A steel strip 0.15 mm thick and 20 mm wide runs through a soft finger and is pushed end to end with 225 N. Between supports up to 8.1 mm apart it could buckle. This part lies against one face of it, with a second one on the other face, and keeps it flat without taking any of the push.

The whole pack bends up to 90°. Two 3 mm pins, 82.2 mm apart, pass through it near its ends. There the pack stands in slots 0.75 mm wide and 20.4 mm across, which run 3.4 mm past each pin. Silicone is moulded round the pack, and the faces between strip and leaf stay bare. Each year 2,400 are used.

A leaf fixed at both ends would act with the strip as one thick spring, and its stress would rise with it. So this one slides. At 0.15 mm thick its middle lies 0.15 mm from the strip's, and a 90° bend shifts it by 0.15 × 1.571 = 0.24 mm. The pin holes are therefore slots, 3.1 mm wide and 3.9 mm long, which give 0.4 mm each way.

It is cut from hard 301, 20 mm wide, to back the strip over its full width. Its length of 88.2 mm ends 3 mm past each pin, and the end slots leave the same 0.4 mm.

Three separate leaves resist buckling three times as well as one: about 490 N over 8.1 mm, against 163 N. Each still bends about its own middle.

The laser cuts along the rolling direction. Brushing takes off the burr, so the leaf lies flat and doesn't cut the silicone.

The model, in FreeCAD:

```python
"""Backing leaf."""

import FreeCAD as App
import Part
from FreeCAD import Vector

SPINE_T = 0.15
SPINE_W = 20
SPINE_Y = 15.5
LEAF_SLIP = 0.4  # a leaf of the same shim on each face of a strip keeps it from buckling; slotted at both pins, it can slide so far each way and bends on its own
SPINE_PIN_HOLE = 3.1
SPINE_PIN_ZS = (4.2, -78)
SPINE_END = 3
SPINE_TOP, SPINE_FOOT = SPINE_PIN_ZS[0] + SPINE_END, SPINE_PIN_ZS[1] - SPINE_END


def spine_blank():
    """x runs across the finger's depth, y up the finger."""
    blank = Part.makeBox(
        SPINE_W,
        SPINE_TOP - SPINE_FOOT,
        SPINE_T,
        Vector(SPINE_Y - SPINE_W / 2, SPINE_FOOT, -SPINE_T / 2),
    )
    corners = [e for e in blank.Edges if e.BoundBox.ZLength > SPINE_T / 2]
    return blank.makeFillet(1, corners)


def pin_slot(z):
    r = SPINE_PIN_HOLE / 2
    left, right = SPINE_Y - r, SPINE_Y + r
    top, foot = z + LEAF_SLIP, z - LEAF_SLIP
    a = Vector(right, foot, -SPINE_T)
    b = Vector(right, top, -SPINE_T)
    c = Vector(left, top, -SPINE_T)
    d = Vector(left, foot, -SPINE_T)
    wire = Part.Wire([
        Part.LineSegment(a, b).toShape(),
        Part.Arc(b, Vector(SPINE_Y, top + r, -SPINE_T), c).toShape(),
        Part.LineSegment(c, d).toShape(),
        Part.Arc(d, Vector(SPINE_Y, foot - r, -SPINE_T), a).toShape(),
    ])
    return Part.Face(wire).extrude(Vector(0, 0, 2 * SPINE_T))


leaf = spine_blank()
for z in SPINE_PIN_ZS:
    leaf = leaf.cut(pin_slot(z))

result = leaf
Part.show(result)
```
